This deck closes the after part of a radio-controlled rescue boat's hull, 120 a year, in fresh water and sun. Measure from the stern crane's axis on the centreline, forward positive. The ABS hull's edge is 184.1 mm wide, with a transom at −40.6 and corners of about 10 mm radius. At the forward end, 417.5 to 416, stands a step panel 1.5 thick on each side of the battery opening, which runs on forward. A coaming with 1.5 mm walls, 109 wide outside, runs aft to 210.5 round the battery opening. The crane's base is held by M3 screws at (±35, −14) and (±32, 56), and seals on a ring of inner radius 53.2 about the point 20 forward, cut off straight at its after side, where its inner edge lies at −25.5. Within that ring a key must reach the steering arms below, which pivot at (±36, 6). A 3 mm ABS stiffener is cemented underneath round the crane. The crane pulls with 18 N and 0.9 N m.

The hull is ABS, so a deck of ABS sheet cements to it directly, and 1.5 mm is enough where the stiffener backs the crane. Sun makes bare ABS brittle, so the deck's outside is painted. Routing cuts the outline, openings and seats without a tool for each shape.

The hatch is 86 x 47 mm with 8 mm corners, centred 26.5 forward. Its corners come to 49.3 mm from the seal's centre, which keeps them inside the 53.2 mm ring. The four screw holes are 4.0 mm, for M3 inserts melted through deck and stiffener together, as the deck alone is too thin to hold them.

Coaming and step panels stand in seats 0.5 mm deep and 1.6 mm wide, which locate them while the cement sets and leave 1.0 mm of deck below. A round cutter can't leave a sharp inside corner, so it runs out into a small round pocket at each after corner of the coaming's seat. The outer top edge is rounded to 1 mm.

CAD program (build123d, mm):

```python
"""Aft deck. x to port, y aft from the stem, z up from the deck's underside, but AFT_DECK, FORE_DECK and the heights at which the hull's outline is taken count from the keel; the stern crane, here called rocker, has its axis at y = 744."""

import math
from build123d import *

LENGTH, BEAM = 785, 185
BOND = 0.1
INSERT_HOLE = 4
AFT_DECK, FORE_DECK, STEP_Y, DECK_EDGE = 85, 108, 328, 1
SIDE_DRAFT = 1
STEM_HALF, QUARTER_R = 22, 10
BOW_LINE = [(STEM_HALF, 0), (47, 17), (64, 41), (77, 76), (87, 126), (BEAM / 2, 205)]
PANEL = 1.5
REBATE = 0.5  # depth of the seats for the coaming and the step panels
COAMING_HALF = 54.5
COAMING_Y = (172, 533.5)
STERN_PIVOT = 744
HATCH_SCREWS = [(s * x, y) for x, y in ((35, -14), (32, 56)) for s in (1, -1)]
HATCH = (86, 47, 26.5)  # width, length, middle
SIDES = (1, -1)


def block(x, y, z):
    """A box between the given pairs of coordinates."""
    x, y, z = sorted(x), sorted(y), sorted(z)
    return Solid.make_box(x[1] - x[0], y[1] - y[0], z[1] - z[0], Plane((x[0], y[0], z[0])))


def polar(length, angle):
    return Vector(length, 0).rotate(Axis.Z, angle)


def half_beam(z, inset=0.0):
    return BEAM / 2 - inset - (FORE_DECK - z) * math.tan(math.radians(SIDE_DRAFT))


def plan(z, inset):
    """The port half of the topsides' outline at height z: stem plate, bow, side, quarter, transom."""
    side = half_beam(z, inset)
    inset, ways = BEAM / 2 - side, [polar(1, 28), Vector(0, 1)]
    sheer = Edge.make_spline([Vector(p) for p in BOW_LINE], ways, scale=False)
    points = [sheer @ (k / 8) + (sheer % (k / 8)).rotate(Axis.Z, 90) * inset for k in range(1, 9)]
    stem, end = Vector(STEM_HALF - inset / 4, inset), LENGTH - inset
    a, b = Vector(side, LENGTH - QUARTER_R), Vector(BEAM / 2 - QUARTER_R, end)
    return Wire([Edge.make_line((0, inset), stem), Edge.make_spline([stem, *points], ways, scale=False), Edge.make_line(points[-1], a),
                 Edge.make_tangent_arc(a, (0, 1), b), Edge.make_line(b, (0, end)), Edge.make_line((0, end), (0, inset))])


STERN = Pos(0, STERN_PIVOT, AFT_DECK) * Rot(0, 0, 180)


def on_deck(rocker, x, y):
    return tuple((rocker * Pos(x, y)).position)[:2]


def sheer(z, inset, y0, y1):
    """The hull's outline from y0 to y1."""
    with BuildSketch() as s:
        add(Face(plan(z, inset)))
        mirror(about=Plane.YZ)
        with Locations((0, (y0 + y1) / 2)):
            Rectangle(2 * BEAM, y1 - y0, mode=Mode.INTERSECT)
    return s.sketch


def hatch_holes(rocker):
    """The opening under a rocker, and the holes for its inserts."""
    with BuildSketch() as s:
        with Locations(*[on_deck(rocker, *at) for at in HATCH_SCREWS]):
            Circle(INSERT_HOLE / 2)
        with Locations(on_deck(rocker, 0, HATCH[2])):
            RectangleRounded(*HATCH[:2], 8)
    return s.sketch


SEAT_HALF, SEAT_Y = COAMING_HALF + BOND, (COAMING_Y[0] - BOND, COAMING_Y[1] + BOND)
z = AFT_DECK
y0 = STEP_Y - PANEL
y1 = LENGTH + 1
rocker = STERN
end = 1

with BuildPart() as p:
    extrude(sheer(z - PANEL, 0, -1, LENGTH + 1), PANEL, dir=(0, 0, 1))
    fillet(p.edges().filter_by(Axis.Z).sort_by(Axis.Y)[:2], 2 * DECK_EDGE)
    fillet(p.faces().sort_by(Axis.Z)[-1].edges(), DECK_EDGE)
    add(block((-BEAM, BEAM), (y0, y1), (0, PANEL)), mode=Mode.INTERSECT)
    with BuildSketch():
        add(hatch_holes(rocker))
        with Locations((0, sum(COAMING_Y) / 2)):
            RectangleRounded(2 * (COAMING_HALF - PANEL), COAMING_Y[1] - COAMING_Y[0] - 2 * PANEL, 2)
    extrude(amount=PANEL, mode=Mode.SUBTRACT)
    with BuildSketch(Plane.XY.offset(PANEL)):  # the seats of the coaming and of the step panels
        with Locations((0, sum(SEAT_Y) / 2)):
            Rectangle(2 * SEAT_HALF, SEAT_Y[1] - SEAT_Y[0])
        with Locations(*[(s * (SEAT_HALF - 1), SEAT_Y[end] - SIDES[not end]) for s in SIDES]):
            Circle(1.5)  # the cutter runs into the corner
        if end:
            with Locations((0, y0)):
                Rectangle(2 * BEAM, 2 * (PANEL + BOND))
    extrude(amount=-REBATE, mode=Mode.SUBTRACT)

result = p.part
```
